Design the wheel that drives a crawler's rubber track through sludge. The track's pitch is 72 mm and seven links go round the wheel, which puts the cords at a radius of 80.2 mm. The belt's inside then lies at 75 mm and its outside at 93 mm. Each pitch has a window through the belt, 40 mm long and 22 mm wide, on its middle line. Guide horns stand 11 mm to either side of that line.

The wheel sits on a hub with a 55.96 mm pilot, against a 96 mm flange with seven M8 threads on a 39 mm radius. The belt's middle is 7.5 mm outboard of the flange's face.

Peak torque is 130 N m, both ways. Sludge packs into the windows and under the links, and must get out. Fitters replace the wheel when it is worn. We need 60 a year.

Bending hardly matters here. The whole belt pull, 130 / 0.0802 = 1.62 kN, on one tooth gives about 4 MPa at its foot. Wear and mud decide the shape, so the wheel is a flat laser cutting in unhardened 304, held by seven screws.

At 15 mm thick it is centred on the belt, with 3.5 mm to the horns on each side. The teeth are 36 mm wide at the foot in the 40 mm windows, and taper to 16 mm before rounding. They reach a radius of 90 mm, 3 mm short of the belt's outside, and so push the sludge out through the windows.

Between teeth the links rest on a 75 mm radius. A notch there, 12 mm wide and 9 mm deep, lets trapped sludge escape sideways. Seven 18 mm holes lighten the wheel. The 56 mm bore is cut after the laser, for a true fit on the pilot.

CAD program (build123d, mm):

```python
"""Sprocket."""

import math
from build123d import *

TEETH = 7
WHEEL_R = 75
SPROCKET_T, TOOTH_R, TOOTH_FOOT, TOOTH_TIP, TOOTH_ROUND, ROOT_ROUND = 15, 90, 36, 16, 5, 4
SPROCKET_HOLE_D, SPROCKET_HOLE_R, MUD_NOTCH_W, MUD_NOTCH_DEPTH, SPROCKET_EASE = 18, 61, 12, 9, 1
HUB_D = 56
HUB_SCREW_R = 39
CLEAR = {6: 6.6, 8: 9, 10: 11, 12: 13.5}


def polar(r, degrees):
    return r * math.cos(math.radians(degrees)), r * math.sin(math.radians(degrees))


def rims(part, *circles):
    """The circular edges about Z with these diameters and heights."""
    return [e for e in part.edges().filter_by(GeomType.CIRCLE) for d, z in circles if abs(2 * e.radius - d) < 0.01 and (e.arc_center - Vector(0, 0, z)).length < 0.01]


def sprocket_outline():
    root = math.sqrt(WHEEL_R**2 - (TOOTH_FOOT / 2) ** 2)
    with BuildSketch(mode=Mode.PRIVATE) as flat:
        Circle(WHEEL_R)
        with PolarLocations(0, TEETH):
            Polygon((0, 0), (root, -TOOTH_FOOT / 2), (TOOTH_R, -TOOTH_TIP / 2), (TOOTH_R, TOOTH_TIP / 2), (root, TOOTH_FOOT / 2), align=None)
        fillet([v for v in flat.vertices() if math.hypot(v.X, v.Y) > TOOTH_R], TOOTH_ROUND)
        fillet([v for v in flat.vertices() if abs(math.hypot(v.X, v.Y) - WHEEL_R) < 0.01], ROOT_ROUND)
        with PolarLocations(WHEEL_R, TEETH, start_angle=180 / TEETH):  # sludge under a link escapes sideways through these notches
            SlotOverall(2 * MUD_NOTCH_DEPTH, MUD_NOTCH_W, mode=Mode.SUBTRACT)
        with PolarLocations(SPROCKET_HOLE_R, TEETH):  # to lighten it
            Circle(SPROCKET_HOLE_D / 2, mode=Mode.SUBTRACT)
    return flat.sketch


HUB_SCREWS = [polar(HUB_SCREW_R, 360 / TEETH * (k + 0.5)) for k in range(TEETH)]

with BuildPart() as wheel:
    extrude(sprocket_outline(), amount=SPROCKET_T)
    Hole(HUB_D / 2)
    chamfer(rims(wheel, (HUB_D, 0)), SPROCKET_EASE)
    with Locations(*HUB_SCREWS):
        Hole(CLEAR[8] / 2)

result = wheel.part
```
